- Fixed outer stage of a telescopic lift column.
- Datum: column axis and the tube's foot; mm.
- Foot: stands on a plate with four M8 screws at (±106.5, ±106.5); 10 mm hollow dowels on one diagonal take torque.
- Inside: a 202 square tube slides on pads 5 thick. The upper pads bear on the bore through feet, 76 to 89 from each face's middle; M16×1 adjusters, 709 up, ±45 from the middle, only keep them in place.
- With the lift up, keys must reach that tube's own adjusters 491 up, ±67.5 on each face, and a grease gun a nipple at +x, y = 5, 527 up.
- An M18 sensor looks in at +x, 460 up. A chain bracket takes M6 at x = 37 and 87 on the +y face, 527 up.
- Around it: a roof opening 244 wide. Above: a moving plate, 777 up at its lowest; fingers must not be caught.
- Moment 1900 N m; 150 a year.

A constant section with a smooth slideway calls for an extrusion: 6061-T6, 234 mm square with a 212 mm bore, which leaves 5 mm for the pads. It clears the roof opening by 5 mm a side.

Bending is no issue. The plain section's modulus is about 697 cm³, so 1900 N m makes some 3 MPa. The 11 mm wall is thick enough to hold the adjusters' M16×1 threads directly. Thicker corners, left by 14 mm chamfers in the bore, take the M8 threads, 25 mm deep, and the two dowels.

Four T-slots run along each face and leave 4.5 mm of wall beneath them. The upper adjusters stand between slots, and the upper pads' feet bear on the full wall between the outer slots and the corners.

Sawn 749 mm long, the tube ends 28 mm below the moving plate: 25 mm for a finger and 3 for a wiper. Key holes are 7 mm, the grease port 8 mm. It is anodised after drilling and tapping.

The model, in build123d:

```python
"""Outer tube. With the lift fully up, a key reaches the lower pads' adjusters, and a grease gun's needle the nuts, through small holes in the tubes outside them."""

import math
from types import SimpleNamespace as Sizes
from build123d import *

PITCH = {3: 0.5, 4: 0.7, 5: 0.8, 6: 1, 8: 1.25, 10: 1.5, 12: 1.75, 15: 1, 16: 1, 18: 1, 20: 1.5, 22: 1.5}
CLEAR = {3: 3.4, 4: 4.5, 5: 5.5, 6: 6.6, 8: 9, 10: 11}
SUNK = 0.3  # a countersunk head lies this far under its face
COLUMN_Z, COLUMN_H, STROKE = 300, 830, 435
ARM_Z = COLUMN_Z + COLUMN_H
PLATE_T = 16
TOP_T = 22
HEAD_T = 15
WIPER_T = 3
FINGER_GAP = 25
HEAD_Z = ARM_Z - TOP_T - HEAD_T
TUBE_TOP = HEAD_Z - FINGER_GAP - WIPER_T  # closed, the head plate still clears a finger (ISO 13854)
OUTER = Sizes(side=234, bore=212, corner=6, bore_corner=14, z=COLUMN_Z + PLATE_T, top=TUBE_TOP, port=106.5)
MIDDLE = Sizes(side=202, bore=188, corner=8, bore_corner=6, z=350, top=TUBE_TOP)
INNER = Sizes(side=178, bore=168, corner=6, bore_corner=16, z=370, top=HEAD_Z, port=81)
T_SLOTS = (-67.5, -22.5, 22.5, 67.5)
ADJUSTER_D = 16
KEY_HOLE = 7
GREASE_HOLE = 8
PAD_LOW, PAD_TOP = Sizes(back=22, off=T_SLOTS[-1]), {"Outer": Sizes(back=40, off=45), "Middle": Sizes(back=22, off=T_SLOTS[-1])}  # adjusters: from the tube's end, and from the middle of its face
HOLLOW_DOWEL, BREATHER = (10, 12), (55, 45)
CLIMB_AT = (45, 5)
LIFT_AT = (-26, 46)
SUPPORT_H = 32
NUT_FLANGE = 48
NUT_T = 12
NUT_D = 30
NUT_ROOM = 4
CATCH_L = 16
CATCH_GAP = 2
NIPPLES = {"Climbing": (NUT_FLANGE, -NUT_T / 2, 0), "Lifting": (NUT_D, PLATE_T + 8, 90)}  # on each nut: diameter, height and the way it looks
DRIVE_Z = MIDDLE.z + PLATE_T
BRIDGE_Z = DRIVE_Z + STROKE + SUPPORT_H + NUT_ROOM + NUT_T
NUT_Z = BRIDGE_Z - STROKE + CATCH_L + CATCH_GAP
HIGH_SENSOR_Z = MIDDLE.z + STROKE - 9
CHAIN_X = 62
CHAIN_Z = 843
BRACKET_SCREWS = 50
FLIP = Rot(180, 0, 0)


def outline(points):
    """A face through corners (x, y). A third number rounds that corner, or chamfers it if negative."""
    ends = []
    for before, point, after in zip([points[-1], *points], points, [*points[1:], points[0]]):
        corner, size = Vector(point[:2]), point[2] if len(point) > 2 else 0
        a, b = ((Vector(p[:2]) - corner).normalized() for p in (before, after))
        half = math.acos(max(-1, min(1, a.dot(b)))) / 2
        back = size / math.tan(half) if size > 0 else -size
        ends.append((corner + a * back, corner + (a + b).normalized() * (size / math.sin(half) - size) if size > 0 else None, corner + b * back))
    edges = []
    for (start, middle, end), following in zip(ends, [*ends[1:], ends[0]]):
        if (end - start).length > 1e-6:
            edges.append(Edge.make_line(start, end) if middle is None else Edge.make_three_point_arc(start, middle, end))
        if (following[0] - end).length > 1e-6:
            edges.append(Edge.make_line(end, following[0]))
    face = Face(Wire(edges))
    return face if face.normal_at().Z > 0 else -face


def oblong(x0, x1, y0, y1, corner=0):
    return outline([(x0, y0, corner), (x1, y0, corner), (x1, y1, corner), (x0, y1, corner)])


def square(side, corner=0):
    return oblong(-side / 2, side / 2, -side / 2, side / 2, corner)


def holes(part, spots, d, depth, counterbore=None, countersink=0, thread=0, ream=False):
    """Holes that go in along each spot's -z. counterbore: (diameter, depth); thread: the depth that is tapped."""
    core, above = d - PITCH[d] if thread else d, 0.2
    wall = [(d, -thread), (core, -thread)] if 0 < thread < depth else []
    foot = core if wall else d
    if counterbore:
        mouth = [(counterbore[0], above), (counterbore[0], -counterbore[1]), (d, -counterbore[1])]
    else:
        mouth = [(countersink + 2 * above, above), (d, (d - countersink) / 2)] if countersink else [(d, above)]
    section = [(0, above), *mouth, *wall, (foot, -depth), (0, -depth)]
    tool = Solid.revolve(Plane.XZ * outline([(a / 2, z) for a, z in section]), 360, Axis.Z)
    add([tool.moved(spot) for spot in spots], mode=Mode.SUBTRACT)
    part.holes = [*getattr(part, "holes", []), *(Sizes(at=s.position, along=-s.z_axis.direction, d=d, core=core, depth=depth, counterbore=counterbore,
                                                       countersink=countersink, thread=thread, ream=ream) for s in spots)]


def tapped(part, spots, m, depth, through=False):
    holes(part, spots, m, depth if through else depth + 3 * PITCH[m], thread=depth)


def sunk_holes(part, spots, m, depth):
    holes(part, spots, CLEAR[m], depth, countersink=2.24 * m + 2 * SUNK)


def finished(part):
    """The solid, with the turned section and the holes that it was built from."""
    piece = part.part
    piece.holes, piece.profile = getattr(part, "holes", []), getattr(part, "profile", None)
    return piece


def at(points, z=0, turn=Location()):
    return [Pos(x, y, z) * turn for x, y in points]


def corners(apart, centre=(0, 0), other=None):
    return [(centre[0] + a * apart / 2, centre[1] + b * (other or apart) / 2) for a in (-1, 1) for b in (-1, 1)]


def on_sides(side, z, offsets, sides=(0, 90, 180, 270)):
    """Spots on the faces of a square, looking outward."""
    return [Rot(0, 0, turn) * Pos(side / 2, offset, z) * Rot(0, 90, 0) for turn in sides for offset in offsets]


def deeper(spots, by):
    return [spot * Pos(0, 0, -by) for spot in spots]


def tube_section(t):
    """The outline of an extruded tube; the outer one has four T-slots in each face."""
    half, side = t.side / 2, []
    for y in T_SLOTS if t is OUTER else ():
        slot = [(half, -4.1), (half - 2.5, -4.1), (half - 2.5, -7.5), (half - 6.5, -7.5)]
        side += [(x, y + s) for x, s in slot] + [(x, y - s) for x, s in slot[::-1]]
    side = [(half, t.corner - half), *side, (half, half - t.corner)]
    return [(x * c - y * s, x * s + y * c) for c, s in ((1, 0), (0, 1), (-1, 0), (0, -1)) for x, y in side]


def adjusters(side, z, row):
    return on_sides(side, z, (-row.off, row.off))


def grease_port(name, t, z):
    """Where a tube lies in front of a nut's nipple, with the lift fully up; z is the nut's height over the tube's foot."""
    centre, (_, high, turn) = Vector(CLIMB_AT if name == "Climbing" else LIFT_AT), NIPPLES[name]
    return on_sides(t.side, z + high, (centre.rotate(Axis.Z, -turn).Y,), (turn,))


def dowelled(t):
    """Two of a tube's four end screws pass through hollow dowels, which take the base joint's torque."""
    return corners(2 * t.port)[::3]


def drive_plate_screws(side):
    return on_sides(side, PLATE_T / 2, (-25, 25))


def nut_plate_screws(side, z=PLATE_T / 2):
    return on_sides(side, z, (-5, 25, 55), (90,)) + on_sides(side, z, (-55, -25), (180,)) + on_sides(side, z, (55,), (0,))


t = OUTER

length, wall = t.top - t.z, (t.side - t.bore) / 2
with BuildPart() as part:
    extrude(outline(tube_section(t)), length)
    extrude(square(t.bore, -t.bore_corner), length, mode=Mode.SUBTRACT)
    if t is not OUTER:
        tapped(part, adjusters(t.side, PAD_LOW.back, PAD_LOW), ADJUSTER_D, 13, through=True)
        sunk_holes(part, drive_plate_screws(t.side) if t is MIDDLE else nut_plate_screws(t.side, NUT_Z + PLATE_T / 2 - t.z), 6, wall)
        holes(part, grease_port("Lifting", t, NUT_Z - t.z + STROKE * (t is MIDDLE)), GREASE_HOLE, wall)
    if t is not INNER:
        row, inside = (PAD_TOP["Outer"], MIDDLE) if t is OUTER else (PAD_TOP["Middle"], INNER)
        tapped(part, adjusters(t.side, length - row.back, row), ADJUSTER_D, wall, through=True)
        holes(part, adjusters(t.side, inside.z + STROKE + PAD_LOW.back - t.z, PAD_LOW), KEY_HOLE, wall)
        holes(part, grease_port("Climbing", t, BRIDGE_Z - t.z - STROKE * (t is MIDDLE)), GREASE_HOLE, wall)
    if t is not MIDDLE:
        end = (0, FLIP) if t is OUTER else (length,)
        holes(part, at(dowelled(t), *end), HOLLOW_DOWEL[0], HOLLOW_DOWEL[1] / 2, ream=True)
        add([Solid.make_cone(3, 4.9, 1.15).moved(spot) for spot in deeper(at(dowelled(t), *end), HOLLOW_DOWEL[1] / 2 + 1.15)], mode=Mode.SUBTRACT)  # the drill's point
        tapped(part, at(corners(2 * t.port), *end), 8, 25)
    if t is OUTER:
        tapped(part, on_sides(t.side, CHAIN_Z - t.z, (-CHAIN_X - BRACKET_SCREWS / 2, -CHAIN_X + BRACKET_SCREWS / 2), (90,)), 6, wall, through=True)
        tapped(part, on_sides(t.side, HIGH_SENSOR_Z - t.z, (0,), (0,)), 18, wall, through=True)
    if t is INNER:
        holes(part, on_sides(t.side, length - BREATHER[1], BREATHER[:1], (90,)), GREASE_HOLE, wall)

result = finished(part)
```
